We need the piece that keeps an action camera from falling forward out of its cradle on a drone gimbal. Sizes are in mm, seen on the camera's front face. Datum: mid-height, 5 in from the end that sits in the cradle. Positive is toward that end, and up.

- Lens barrel: 23 across, centred at −9.5, +6, standing 8 out.
- A push-on lens protector, 29.4 across, begins 2.3 in front of the face.
- Cradle: front edges level with the camera's face, with M2 threads at −7, 22.6 above and below. The screws are M2 × 6; the threads are 5 deep.
- The display and mode button begin at −32.5 and must stay free.
- Foam behind the camera pushes it lightly forward; the camera weighs 85 g.
- Must not scratch the camera. Removed in the field with one small key.
- Sun, dust and dew. 500 a year.

The load is only the foam's push and an 85 g camera, so the material can be chosen to be kind to the case. I take acetal sheet, cut flat, in a black UV-stabilised grade, since plain acetal chalks and turns brittle in the sun.

It is 2 mm thick because the lens protector begins 2.3 mm in front of the camera. That also lets a 6 mm screw enter the cradle by 4 mm, short of the thread's end.

The middle is a ring round the lens. Its 23.4 mm hole slips over the barrel with 0.2 mm all round, and its 33 mm outside leaves a band of 4.8 mm. The band bears on the camera's face, but at the top and at the end in the cradle the camera stops 2.8 mm from the hole, and the rest of the band lies over the cradle's edges. The ring reaches to −26, so the display and button stay clear.

A tab runs up and another down from the ring to the M2 screws, each with a 2.4 mm hole. The lower tab is the longer, since the lens sits 6 mm above mid-height, and has a short slot along it. The tabs' corners are rounded.

The part in build123d (millimetres):

```python
"""Lens retainer. Lies flat, with its origin at the brief's datum on the camera's face: x toward the end in the cradle, y up, z forward."""

from build123d import *

M2_HOLE = 2.4
CAMERA_H = 41
LENS_AT = (-9.5, 6)
LENS_D = 23
CRADLE_LIP = 4
CRADLE_PLAY = 0.1
RETAINER_T, RETAINER_D, RETAINER_X = 2, 33, -7
RETAINER_Z = CAMERA_H / 2 + CRADLE_PLAY + CRADLE_LIP / 2
SIDES = (1, -1)


def holes(points, d):
    """Round holes in the sketch that is being built."""
    with Locations(*points):
        Circle(d / 2, mode=Mode.SUBTRACT)


def slots(ends, width):
    """Round-ended slots, from centre to centre, in the sketch that is being built."""
    for a, b in ends:
        SlotCenterPoint(((a[0] + b[0]) / 2, (a[1] + b[1]) / 2), b, width, mode=Mode.SUBTRACT)


def rounded(points, radius):
    with BuildSketch(mode=Mode.PRIVATE) as outline:
        Polygon(*points, align=None)
        fillet(outline.vertices(), radius)
    return outline.sketch


x, top = RETAINER_X, RETAINER_Z + 3.5
with BuildPart() as retainer:
    with BuildSketch():
        with Locations(LENS_AT):
            Circle(RETAINER_D / 2)
        add(rounded([(LENS_AT[0] - 14, 0), (x - 5.5, -15), (x - 5.5, -top), (x + 5.5, -top), (x + 5.5, -13), (LENS_AT[0] + 15, 0),
                     (x + 8, top - 6), (x + 4, top), (x - 4, top), (x - 10, top - 6)], 2.5))
        holes([LENS_AT], LENS_D + 0.4)
        holes([(x, side * RETAINER_Z) for side in SIDES], M2_HOLE)
        slots([((x, -12), (x, -17))], 3)
    extrude(amount=RETAINER_T)

result = retainer.part
```
